A rubber finger is sealed to its holder by a flange, and this frame presses the flange home.
- Datum: the holder's underside, at the middle of the finger's root.
- The rubber neck is 16 mm square with 4 mm corners. Its flange is 19.6 mm square and 3 mm thick, in a seat 21 mm square and 2.5 deep.
- Two M2.5 × 16 cap screws come down through the holder at y ±13 mm and reach 5.7 mm below the datum. They must not touch the finger's shoulder, which lies against the frame from below.
- The holder is 25 mm wide here.
- Load: about 100 N from the squeezed flange, and 31 N from air at 120 kPa.
- The user works the flange through by hand when changing fingers.
- 600 a year.

With the screws coming from above, the frame has to be their nut, and that sets its thickness. They reach 5.7 mm down, so at 6 mm the whole length is used and the tips stay 0.3 mm inside. M2.5 threads hold well in 6061-T6, and the two share only about 130 N.

The hole is 16.2 mm square with 4.1 mm corners. It lets the neck in freely and still covers 1.7 mm of flange on each side. It is closed all round, because a split frame would leave two places where the seal isn't pressed. The flange must then be folded through, so both rims are chamfered by 0.4 mm to spare the rubber.

Outside it is 23 by 32 mm with 6 mm corners. That keeps it inside the holder's width and leaves 1.75 mm of metal beyond each screw. It is milled from bar and anodised black.

CAD program (FreeCAD, mm):

```python
"""Rear clamp frame."""

import FreeCAD as App
import Part
from FreeCAD import Vector

UP = Vector(0, 0, 1)
NECK_HOLE = (16.2, 4.1)
NECK_EDGE = 0.4  # chamfer on both rims of the neck hole, and on the outer edges
COLLAR, COLLAR_T = (23, 32, 6), 6
COLLAR_SCREWS = [(0, -13), (0, 13)]


def oblong(width, height, radius):
    block = Part.makeBox(width, height, COLLAR_T, Vector(-width / 2, -height / 2, -COLLAR_T))
    corners = [e for e in block.Edges if abs(e.Vertexes[0].Z - e.Vertexes[1].Z) > COLLAR_T / 2]
    return block.makeFillet(radius, corners)


def square(size):
    return oblong(size[0], *size)


frame = oblong(*COLLAR).cut(square(NECK_HOLE))
rims = [e for e in frame.Edges if abs(e.CenterOfMass.z + COLLAR_T / 2) > COLLAR_T / 4]
frame = frame.makeChamfer(NECK_EDGE, rims)
for x, y in COLLAR_SCREWS:
    frame = frame.cut(Part.makeCylinder(2.5 / 2, COLLAR_T + 2, Vector(x, y, -COLLAR_T - 1), UP))

result = frame
Part.show(result)
```
